- Collects the main minus leads of a 96 V drone: four from the batteries, six from the arms.
- It lies level on three insulating posts, M5, 54 mm from the centre at 15°, 135° and 255°. The posts carry on upward to a second ring.
- Battery leads arrive at 60°, 120°, 240° and 300°; arm leads at 30°, 90°, 150°, 210°, 270° and 330°. Each ends in a lug 14 mm wide and 4 mm thick, with a hole for M6 and a 10 mm long screw. Two thin minus leads, from the converters that feed the electronics, arrive at 0° and 180°.
- Screws are tightened from above, through the second ring's 124 mm bore. Nothing can be held underneath.
- Current: 550 A for ten minutes; 1,700 A for ten seconds, at most 425 A from one battery.
- Damp air, vibration. 40 a year.

With leads coming from all round, a ring gives each one a short way in. I laser-cut it from 6 mm copper and tin it against damp air.

All fifteen holes lie on the posts' 54 mm radius. An M6 head is 10 mm across, so it ends at 59 mm, and key and screw pass the upper ring's 62 mm radius.

The ring is 132 mm outside and 80 mm inside, so 26 mm wide. Beside an M6 hole (26 - 6) × 6 = 120 mm² are left. Even if one battery's whole 425 A went one way round, that is 3.5 A/mm² for ten seconds.

The thickness also serves the threads. No nut can be held below, so the ten lug holes are tapped M6. A 10 mm screw through a 4 mm lug uses all 6 mm. The three post holes are plain, 5.5 mm.

Battery and arm leads take all ten M6 holes, which would leave the two converter leads with nothing to hold them. So these have two holes of their own, tapped M4, at 0° and 180° on the same 54 mm radius; beside them (26 - 4) × 6 = 132 mm² are left.

The model, in build123d:

```python
"""Busbar. The minus ring."""

import math
from build123d import *

ARM_ANGLES = [-90 + 60 * k for k in range(6)]
CLEAR = {3: 3.4, 4: 4.5, 5: 5.5, 6: 6.6, 8: 9, 10: 11}
BUS_T = 6
MINUS_RING = (132, 80)
MINUS_LUG_R = 54
POST_ANGLES = (15, 135, 255)
FEED_ANGLES = (60, 120, 240, 300)
CONVERTER_ANGLES = (0, 180)


def polar(r, angle, across=0):
    c, s = math.cos(math.radians(angle)), math.sin(math.radians(angle))
    return r * c - across * s, r * s + across * c


def punch(d, places):
    """Round holes in the sketch that is being built."""
    with Locations(*places):
        Circle(d / 2, mode=Mode.SUBTRACT)


POSTS = [polar(MINUS_LUG_R, a) for a in POST_ANGLES]
MINUS_THREADS = [polar(MINUS_LUG_R, a) for a in (*ARM_ANGLES, *FEED_ANGLES)]
CONVERTER_THREADS = [polar(MINUS_LUG_R, a) for a in CONVERTER_ANGLES]  # M4, for the thin leads

with BuildPart() as ring:
    with BuildSketch():
        Circle(MINUS_RING[0] / 2)
        punch(MINUS_RING[1], [(0, 0)])
        punch(CLEAR[5], POSTS)
        punch(6, MINUS_THREADS)
        punch(4, CONVERTER_THREADS)
    extrude(amount=BUS_T)

result = ring.part
```
